An M6 setting screw comes out through the end of an actuator. It has to be locked once set, and its hole closed against water and dirt.

Heights are from the flat top of the boss, which is 24.8 mm across. The screw's tip stands at 5.0 as delivered. Buyers may move it anywhere from 1.2 to 10.8. Around the screw is a well, 16 mm across at its floor, 5.5 mm deep. An 18 × 2 O-ring lies in a recess at the well's rim, 22.2 mm across and 1.5 mm deep.

Buyers will use a 14 mm spanner. You may go up to 25 mm above the boss. It is the first thing to hit the floor if the carton is dropped, so avoid sharp corners. Two per actuator, 12,000 a year.

A blind nut locks the screw and covers it in one piece. It is die-cast in A380 with a cored hole, then drilled, tapped and painted.

At its lowest the screw stands only 1.2 mm out, too little to hold a nut. A spigot, 15 mm across and 5 mm long, therefore carries the thread down into the well, which gives at least 5.9 mm of engagement beyond the 0.3 mm countersink. At its highest the screw reaches 15.8 mm in, and the thread is 16.5 mm deep. The spigot stops 0.5 mm above the well's floor, so the nut seats on the boss and squeezes the O-ring.

The outside is a rounded cone, 24.2 mm at its base and 18 mm high, with no corners to catch. Two flats, 13.9 mm apart at the root before paint, take the spanner.

The part in build123d (millimetres):

```python
"""Lock nut."""

from math import radians, tan
from build123d import *

COUNTERSINK = 0.3
CORE_DRAFT = 4
NUT_FLANK = ((12.1, 0.8), (9, 8), (4.3, 15.8))  # radius and height
NUT_HEIGHT = 18
NUT_FLANGE = 2.4
NUT_FLAT_R = 1.6
NUT_BLEND = 0.8
NUT_AF, NUT_DRAFT = 13.9, 1  # at the root of the flats, before paint: for a 14 spanner, ISO 272
NUT_SPIGOT_D, NUT_SPIGOT, NUT_TAP = 15, 5, 16.5


def slope(angle):
    return tan(radians(angle))


COARSE = {5: 0.8, 6: 1}


def outline(corners, plane=Plane.XY):
    """A closed outline through (u, v) or (u, v, corner radius)."""
    with BuildSketch() as shape:
        with BuildLine():
            Polyline([c[:2] for c in corners], close=True)
        make_face()
        for u, v, r in (c for c in corners if len(c) == 3):
            fillet(shape.vertices().sort_by_distance((u, v, 0))[0], r)
    return plane * shape.sketch


def turned(corners):
    """The solid of revolution about z of an outline in (radius, z)."""
    with BuildPart() as solid:
        revolve(outline(corners, Plane.XZ), Axis.Z)
    return solid.part


def tapped_hole(d, depth, point=140):
    """A countersunk blind thread below z = 0, with the tap drill's run-on and point."""
    core, floor = (d - COARSE[d]) / 2, -depth - 2 * COARSE[d]
    return turned([(0, 0), (d / 2 + COUNTERSINK, 0), (d / 2, -COUNTERSINK), (d / 2, -depth), (core, -depth), (core, floor), (0, floor - core / slope(point / 2))])


(base_r, _), _, (nose_r, nose_z) = NUT_FLANK
spigot_r = NUT_SPIGOT_D / 2
run_out = NUT_AF / 2 - (NUT_HEIGHT - NUT_FLANGE) * slope(NUT_DRAFT)
flat = outline([(NUT_AF / 2, NUT_FLANGE + 0.3, NUT_FLAT_R), (base_r + 1, NUT_FLANGE - 0.3), (base_r + 1, NUT_HEIGHT), (run_out, NUT_HEIGHT)], Plane.XZ)
thread = tapped_hole(6, NUT_TAP, 118)
with BuildPart() as nut:
    with BuildSketch(Plane.XZ) as section:
        with BuildLine():
            flank = ThreePointArc(*NUT_FLANK)
            TangentArc((nose_r, nose_z), (1, NUT_HEIGHT), tangent=flank % 1)
            Polyline((1, NUT_HEIGHT), (0, NUT_HEIGHT), (0, -NUT_SPIGOT), (spigot_r - NUT_SPIGOT * slope(CORE_DRAFT), -NUT_SPIGOT), (spigot_r, 0), (base_r + 0.1, 0), NUT_FLANK[0])
        make_face()
        fillet(section.vertices().sort_by_distance((spigot_r, 0, 0))[0], 0.6)
    add(revolve(axis=Axis.Z, mode=Mode.PRIVATE), rotation=(0, 0, 90))
    cutter = extrude(flat, amount=base_r, both=True, mode=Mode.SUBTRACT)
    mirror(cutter, Plane.YZ, mode=Mode.SUBTRACT)
    cone = nut.faces().sort_by(SortBy.AREA)[-1]
    fillet([e for wire in cone.inner_wires() for e in wire.edges()], NUT_BLEND)
    with Locations(Plane((0, 0, -NUT_SPIGOT), z_dir=(0, 0, -1))):
        add(thread, mode=Mode.SUBTRACT)

result = nut.part
```
